Between a mower's drive motor and its track sprocket sits a two-stage spur reducer, and this is its middle shaft, 800 a year, turning at 625 rpm in oil with 22 N m continuous and 44 N m at peak. From the outer face of the first bearing, two 15 × 35 × 11 mm bearings occupy 0 to 11 and 57 to 68 mm. The driven wheel, 20 mm in the bore with a 6 × 6 × 14 key, sits from 12 to 28 mm. The shaft must drive a 72-tooth wheel of module 2, 20°, profile shift -0.3, which lies from 30 to 54 mm at 87 mm centre distance, with a ratio of 4.8.

A ratio of 4.8 against 72 teeth asks for 15 teeth. With +0.3 profile shift they aren't undercut, and the 87 mm centre distance holds.

Their root circle is only 26.2 mm. A separate pinion on a 20 mm shaft would have 3.1 mm of wall, and a keyway would take nearly all of it. So I hob the teeth on the shaft itself, in 16MnCr5, case-hardened, with the seats ground.

At peak the teeth carry 44 / 0.015 = 2,930 N, about 2,930 / (24 × 2 × 0.33) = 185 MPa at the root, which hardened teeth bear easily. They run from 28 to 55 mm, past both faces of the mating wheel. Their end at 28 mm is also the stop for the driven wheel.

The 20 mm shaft on either side lies below the tooth roots, so the hob runs out freely. Steps from 20 to 15 mm locate both bearings.

CAD program (CadQuery, mm):

```python
"""Layshaft, along Z. The first bearing's outer face, from which the brief measures, lies at z = -77; the second bearing is toward +Z."""

import math
import cadquery as cq

PINION_TEETH = 15
SHIFT = 0.3
BACKLASH = 0.1
SLOW_M = 2
CASE_BOSS = -20
COVER_BOSS = -66
SLOW_Z, FAST_Z = (-47, -23), (-64, -50)  # faces of the two wheels
SEAT = 0.01
GEAR_PRESS = 0.03


def polar(r, angle):
    return r * math.cos(math.radians(angle)), r * math.sin(math.radians(angle))


def turn(profile):
    """Revolves a half section (radius, z) about Z."""
    return cq.Workplane("XZ").polyline(profile).close().revolve(360, (0, 0, 0), (0, 1, 0))


def teeth(module, count, shift):
    """An involute spur gear's outline, 20 degrees, with a tooth on +X."""
    pitch, pressure = module * count / 2, math.radians(20)
    base, tip, root = pitch * math.cos(pressure), pitch + module * (1 + shift), pitch - module * (1.25 - shift)
    involute = lambda r: math.sqrt(r * r - base * base) / base - math.acos(base / r)
    half = lambda r: math.degrees((module * (math.pi / 2 + 2 * shift * math.tan(pressure)) - BACKLASH) / (2 * pitch) + involute(pitch) - involute(r))
    start = max(base, root + 0.3 * module)
    radii = [start + (tip - start) * k / 4 for k in range(5)]
    foot = half(start) + math.degrees(0.2 * module / root)
    step = 360 / count
    outline = cq.Workplane("XY").moveTo(*polar(root, -foot))
    for k in range(count):
        mid = k * step
        outline = (
            outline.lineTo(*polar(start, mid - half(start)))
            .spline([polar(r, mid - half(r)) for r in radii[1:]], includeCurrent=True)
            .threePointArc(polar(tip, mid), polar(tip, mid + half(tip)))
            .spline([polar(r, mid + half(r)) for r in radii[-2::-1]], includeCurrent=True)
            .lineTo(*polar(root, mid + foot))
            .threePointArc(polar(root, mid + step / 2), polar(root, mid + step - foot))
        )
    return outline.close()


KEYS = {20: (6, 6, 3.5, 2.8), 25: (8, 7, 4, 3.3), 25.4: (6.35, 6.35, 3.6, 3), 30: (8, 7, 4, 3.3)}  # DIN 6885 and 1/4 inch: width, height, depth in shaft and hub


def key_seat(d, z, length):
    """A round-ended keyseat on +X, centred at z."""
    return (
        cq.Workplane("YZ", origin=(d / 2 - KEYS[d][2], 0, z))
        .slot2D(length, KEYS[d][0], 90)
        .extrude(KEYS[d][2] + 1)
    )


BEARINGS = {6202: (15, 21.4, 35, 11), 6204: (20, 28.6, 47, 14), 6205: (25, 33.6, 52, 15), 6206: (30, 40.2, 62, 16)}  # bore, ball track, outside, width
FAST_KEY = (20, sum(FAST_Z) / 2, 14)
LAY_TEETH_Z = (FAST_Z[1] + 1, SLOW_Z[1] + 1)
LAY_SEATS = [(15 + SEAT, COVER_BOSS - BEARINGS[6202][3], COVER_BOSS), (20 + GEAR_PRESS, COVER_BOSS, LAY_TEETH_Z[0]),
             (15 + SEAT, CASE_BOSS, CASE_BOSS + BEARINGS[6202][3])]  # ground: diameter, from, to

low, top, r, gear = LAY_SEATS[0][1], LAY_SEATS[2][2], LAY_SEATS[0][0] / 2, LAY_SEATS[1][0] / 2
shaft = turn([(0, low), (r - 0.5, low), (r, low + 0.5), (r, COVER_BOSS), (gear - 0.5, COVER_BOSS), (gear, COVER_BOSS + 0.5), (gear, CASE_BOSS), (r, CASE_BOSS),
              (r, top - 0.5), (r - 0.5, top), (0, top)])
pinion = (
    teeth(SLOW_M, PINION_TEETH, SHIFT)
    .extrude(LAY_TEETH_Z[1] - LAY_TEETH_Z[0])
    .translate((0, 0, LAY_TEETH_Z[0]))
)

result = shaft.union(pinion).cut(key_seat(*FAST_KEY))
```
